One rear wall is needed a year, for a box, otherwise of aluminium, that houses two lead-acid batteries and four motors. Warm air and battery gas must leave through it, as high as possible, by at least 1,800 mm² of free opening; there is no fan.

Take the middle of the floor plate's top edge as datum. The side walls' outer faces are 316 mm apart and the lid lies at 137 mm. The floor has notches 36.4 mm long and 3 mm deep at y = ±50. Each side wall has a finger 3 mm thick, from 30 to 80 mm high, that ends at your outer face.

A rocker switch at y = 45, height 90, snaps into 30.4 × 22.2 mm. A cable bushing for a 16 mm hole and panels up to 3.2 mm sits at y = −25, height 93. Two lid lugs, 40 mm wide at y = ±75, hang 10 mm down, 1 mm inside the wall. Inner walls bound the ventilated bay at y = ±101.

Gas and warm air gather under the lid, so the vents take the strip above the switch. Nineteen upright slots of 24 × 5 mm at 10 mm pitch run from 108 to 132 mm high. They lie within y = ±92.5, inside the bay. They open about 2,180 mm². The lid's lugs shade the top 5 mm of eight slots, which leaves about 2,000 mm².

Upright slots leave 5 mm bars that tie the 5 mm top rim to the wall below. One wide opening would leave that rim unsupported under the lid.

The wall is 3 mm 5052-H32, laser-cut flat. It welds to the rest of the box, fills the 3 mm floor notches and stays within the bushing's 3.2 mm limit. Two 36 mm tabs enter the floor. A notch 50.4 mm high in each side takes the side wall's finger with 0.4 mm of play, so the corners locate themselves. The switch and bushing openings come from the same cut.

The model, in build123d:

```python
"""Rear wall, lying flat: x is the brief's y, y is the height above the floor plate's top, and z = 0 is the inner face.
SWITCH_Z, COAX_Z and VENT_Z are heights above the ground; the floor plate's top, FLOOR_TOP, lies 35 above it."""

from build123d import *

PLATE = 3
BOX_W = 316
BOX_H = 140
SLOT_PLAY = 0.4  # of a tab or a boss in its laser-cut opening
TAB_L = 36
END_TABS = (-50, 50)  # tabs of the end walls in the floor
FINGER_H, FINGER_Z = 50, 30  # the finger of a side wall in an end wall, and its foot above the floor plate
VENT_W = 5
OUTLETS, OUTLET_PITCH, VENT_L, VENT_Z = 19, 10, 24, 155  # warm air leaves with the batteries' gas at the top of the rear wall
GROMMET_HOLE = 16
WHEEL_D = 152.4
GEARBOX_D = 56
COAX_Y = -25
COAX_Z = 128
DECK_GAP = 0.8
POST_L = 70
SWITCH_Y = 45
SWITCH_Z = 125
SWITCH_CUT = (30.2, 22.2)
SWITCH_EASE = 0.2  # on the cut-out's length: the snaps of a 32 x 25 rocker need it in a thick panel
AXLE_Z = WHEEL_D / 2
DECK_Z = AXLE_Z + GEARBOX_D / 2 + DECK_GAP  # underside of the electronics' deck, just over the motors' gearboxes; it stands on posts, POST_L high, on the floor plate
FLOOR_TOP = DECK_Z - POST_L
WALL_H = BOX_H - PLATE
PAIR = (-1, 1)


def end_wall():
    finger = FINGER_Z + FINGER_H / 2
    with BuildSketch() as outline:
        with Locations((0, WALL_H / 2)):
            Rectangle(BOX_W, WALL_H)
        with Locations(*[(y, 0) for y in END_TABS]):
            Rectangle(TAB_L, 2 * PLATE)
        with Locations(*[(s * BOX_W / 2, finger) for s in PAIR]):
            Rectangle(2 * PLATE, FINGER_H + SLOT_PLAY, mode=Mode.SUBTRACT)
    return outline.sketch


outline = end_wall()
with BuildPart() as wall:
    with BuildSketch():
        add(outline)
        with Locations((SWITCH_Y, SWITCH_Z - FLOOR_TOP)):
            Rectangle(SWITCH_CUT[0] + SWITCH_EASE, SWITCH_CUT[1], mode=Mode.SUBTRACT)
        with Locations((COAX_Y, COAX_Z - FLOOR_TOP)):
            Circle(GROMMET_HOLE / 2, mode=Mode.SUBTRACT)
        with Locations((0, VENT_Z - FLOOR_TOP)):
            with GridLocations(OUTLET_PITCH, 1, OUTLETS, 1):
                SlotOverall(VENT_L, VENT_W, rotation=90, mode=Mode.SUBTRACT)
    extrude(amount=PLATE)

result = wall.part
```
